A hidden sliding piece links the centres and corners of a turning puzzle cube. Datum: the cube's centre, z outward through the piece, x toward two centres, y toward two corner feet.

1. The centres' axes lie 45° either side of z. Their posts stand 4.4 mm from these axes. Their crowns hold the piece down at radius 16.55 mm, reaching 6.8 mm from the axes, with 2.5 N each.
2. The piece must cover both feet by at least 1.5 mm. They start 4.6 mm from y = 0, with tops at radius 16.45 mm.
3. Above the feet, the layers beside it sweep 45° cones about y, of radius 8.2 mm + |y|. The crowns there stay beyond |x| = 5.9 mm.
4. Corner shells pass at radius 21 mm; leave 0.5 mm.
5. Parts may arrive 0.1 mm too high and must not catch.
6. A quarter of the pieces also take a 1.4 mm wide rib at x = 0, reaching in to y = 2.9 mm.

Yearly need: 3.6 million.

Two jobs cross in this piece: it is held down along x and holds others down along y. It is moulded in ABS and drawn radially.

The lower body is 8.8 mm wide, which leaves 0.2 mm to each foot. Its ends are tongues, 2.25 mm thick with tops at 16.45 mm. They start 4.6 mm from the centres' axes, and about 1.9 mm of each lies under a crown.

Above, an oval body about 11 mm wide forms the wings, from radius 16.55 to 20.5 mm. The swept cones trim them, and their undersides still cover each foot by about 2.2 mm. The wings' lower side edges are rounded R0.5, so a foot that arrives high lifts the wing and does not hook on it.

Pockets from outside thin the wings' floors to 1 mm, their walls to about 1.1 mm at the mouth and 1.2 mm at the floor, and the web in the middle to 1.3 mm. Beside the middle pocket the body stays about 2.6 mm thick, so the walls are not even, and this part cools last. If the x sides of the wing pockets leaned with the wing's outside, they would close by about 0.07 mm a side toward the mouth and not release from the mould. So all upright walls of these pockets open outward by at least 1°. The keyed version has a groove 1.6 mm wide, 0.1 mm deeper than the rib reaches.

CAD program (CadQuery, mm):

```python
"""Edge. Two tongues along x run under the centres, two wings along y cover the feet"""

from math import sqrt
import cadquery as cq

HALF = 25
PLAY = 0.2  # between pieces that slide past each other
WALL = 1.0
DRAFT = 1
ROOT_R = 0.3
BALL_R = 20.5
TRACK_R, TONGUE_R = 16.5, 14.2
TRACK_PLAY = 0.1  # the springs take this up, and draw the corners together
TRACK_EDGE_R = 0.5  # lead-in where a foot or a tongue runs in under a wing's side or a crown
SLICE = 4.5  # below the track, the layers part on planes this far from the centre
CONE = 8.2  # above it, on 45 degree cones of this base radius
TIP_R = 1.5
WING_L, WING_W, WING_END = 22, 11, 9.2
POCKET_L, POCKET_W, WEB = 8.5, 3.8, 1.3
GAP = PLAY / 2
UNDER_R, OVER_R = TRACK_R - TRACK_PLAY / 2, TRACK_R + TRACK_PLAY / 2
POST = SLICE - GAP
ORIGIN = (0, 0, 0)
ON_BASE = (True, True, False)


def ball(radius):
    return cq.Workplane(cq.Plane(ORIGIN, (0, 0, -1), (0, 1, 0))).sphere(radius)


def hollow(outline, floor):
    """A pocket with a spherical floor and rounded corners."""
    return outline.cut(ball(floor)).faces("%SPHERE").edges().fillet(ROOT_R)


def side_cones(inset):
    """The room that the two layers beside an edge sweep above the track."""
    base = CONE + inset * sqrt(2)
    end = SLICE + 2 * HALF
    return (
        cq.Workplane("XY")
        .polyline([(0, SLICE), (base + SLICE, SLICE), (base + end, end), (0, end)])
        .close()
        .revolve(360, (0, 0, 0), (0, 1, 0))
        .mirror("XZ", union=True)
    )


def wing_outline(inset, closing=0):
    """The oval body of an edge's wings, with a land at each tip. For pockets, it closes toward the floor."""
    low, high = TONGUE_R - 2 * WALL, BALL_R + WALL
    width, length = WING_W / 2 - inset, WING_L / 2 - inset
    return (
        cq.Workplane("XY", origin=(0, 0, low))
        .ellipse(width - closing, length - closing)
        .workplane(offset=high - low)
        .ellipse(width - PLAY, length - PLAY)
        .loft(ruled=True)
        .intersect(cq.Workplane("XY").box(WING_L, 2 * (WING_END - inset), HALF, centered=ON_BASE))
        .cut(side_cones(GAP + inset))
    )


wings = wing_outline(0).intersect(ball(BALL_R))
span = wings.cut(ball(OVER_R))
span = span.faces("%SPHERE").faces("<Z").edges("not %CIRCLE").fillet(TRACK_EDGE_R)
near, far = POCKET_W / 2 + WALL, WING_END - WALL
wing_slots = (  # like the oval, they open outward, so that the pockets release from the mould
    cq.Workplane("YZ", origin=(-WING_W / 2, 0, 0))
    .polyline([(near + PLAY, TONGUE_R), (far - PLAY, TONGUE_R), (far, HALF), (near, HALF)])
    .close()
    .extrude(WING_W)
    .mirror("XZ", union=True)
)
wing_pockets = hollow(wing_outline(WALL, 2 * PLAY).intersect(wing_slots), OVER_R + WALL)
pocket = hollow(
    cq.Workplane("XY", origin=(0, 0, BALL_R))
    .sketch()
    .rect(POCKET_L, POCKET_W)
    .vertices()
    .fillet(WALL)
    .finalize()
    .extrude(TONGUE_R - BALL_R, taper=DRAFT),
    TONGUE_R + WEB,
)

edge = (
    cq.Workplane("XY")
    .box(HALF, 2 * POST, HALF, centered=(False, True, False))
    .edges("(|X and <Z) or (|Z and <X)")
    .fillet(TIP_R)
    .translate((SLICE + GAP, 0, SLICE + GAP))
    .rotate(ORIGIN, (0, 1, 0), -45)
    .intersect(ball(UNDER_R).union(wings))
    .union(span)
)
for room in (ball(TONGUE_R), wing_pockets, pocket):
    edge = edge.cut(room)

result = edge
```
